Each purge nozzle slides up and down in a housing fixed in the stage. Design that housing; six per station, 180 a year.

Datum: the stage's top face, z = 0, on the nozzle's axis. The plate is 18 mm thick, with a 30 mm bore to z = -13.5 and a 16.5 mm hole below. A 4 mm dowel stands 3.8 mm up from that step, 11.5 mm off the axis. A seated carrier's underside is at z = 2.

The nozzle has a 25 mm head whose underside is at z = -1 when raised. It sinks 5 mm and must then land on a stop. Its 9.94 mm shaft runs in two bought bushes, 10 bore x 12 x 10 long, and carries a clip with its top face at z = -45. A 14 mm coil spring needs its lower seat at z = -11.5.

Hoses push the nozzle sideways with up to 1.5 N, and its spring gives only 3 to 4 N.

With so weak a spring, the nozzle must not bind under its hose. I set the two bushes as far apart as the length allows: a 12 mm bore from z = -12 to -45, one bush at each end, 33 mm overall. The lower end face is the stop for the clip.

Above the guide, the bore steps out to 16 mm for the spring and to 26 mm for the head. The floor of that well at z = -6 stops the head after 5 mm.

A 38 mm flange rests on the stage and stands 1.5 mm high, 0.5 mm under the carrier. The 29.9 mm body ends at z = -13, clear of the step, so only the flange seats. Below, an M16x1 thread takes a nut against the plate. A 4.2 mm socket over the dowel stops the housing from turning as the nut is tightened.

It is turned from 304 bar, with spigot, thread and bush seat in one chucking, then electropolished.

CAD program (FreeCAD, mm):

```python
"""Nozzle holder."""

import FreeCAD as App
import Part
from FreeCAD import Vector

FLANGE_D, FLANGE_H, HOLDER_D, HOLDER_SEAT, HOLDER_END = 38, 1.5, 30, 13, 45
HOLDER_THREAD = 16
HOLDER_THREAD_END = 28
BUSH_SEAT = 12
DOWEL_SOCKET = 4.2
DOWEL_SOCKET_L = 4
DOWEL_AT = Vector(11.5, 0, -HOLDER_SEAT)
RELIEF_W, RELIEF = 2, 1.6  # DIN 76 undercut for a pitch of 1
PAD_D = 25
SPRING_WELL = 16
NOZZLE_TRAVEL = 5
NOZZLE_HEAD = -1
NOZZLE_SPRING_FLOOR = -11.5


def turned(profile):
    """Revolves (radius, z) corners about z."""
    points = [Vector(r, 0, z) for r, z in profile]
    face = Part.Face(Part.makePolygon(points + points[:1]))
    return face.revolve(Vector(0, 0, 0), Vector(0, 0, 1), 360)


def blind_hole(at, d, depth):
    """A drilled hole with its conical tip, going up from a point."""
    return turned([(0, 0), (d / 2, 0), (d / 2, depth), (0, depth + 0.3 * d)]).translated(at)


body, well, floor = HOLDER_D / 2 - 0.05, PAD_D / 2 + 0.5, NOZZLE_HEAD - NOZZLE_TRAVEL
crest, root, bore = HOLDER_THREAD / 2, (HOLDER_THREAD - RELIEF) / 2, BUSH_SEAT / 2
part = turned([(well + 0.3, FLANGE_H), (FLANGE_D / 2 - 0.7, FLANGE_H), (FLANGE_D / 2, FLANGE_H - 0.7), (FLANGE_D / 2, 0), (body, 0),
               (body, 0.5 - HOLDER_SEAT), (body - 0.5, -HOLDER_SEAT), (root, -HOLDER_SEAT), (root, -HOLDER_SEAT - RELIEF_W), (crest, -HOLDER_SEAT - RELIEF_W),
               (crest, RELIEF / 2 - HOLDER_THREAD_END), (root, -HOLDER_THREAD_END), (root, -HOLDER_END), (bore + 0.4, -HOLDER_END), (bore, 1 - HOLDER_END),
               (bore, NOZZLE_SPRING_FLOOR - 0.5), (bore + 0.2, NOZZLE_SPRING_FLOOR), (SPRING_WELL / 2, NOZZLE_SPRING_FLOOR), (SPRING_WELL / 2, floor), (well, floor), (well, FLANGE_H - 0.3)])
part = part.cut(blind_hole(DOWEL_AT, DOWEL_SOCKET, DOWEL_SOCKET_L))

result = part
Part.show(result)
```
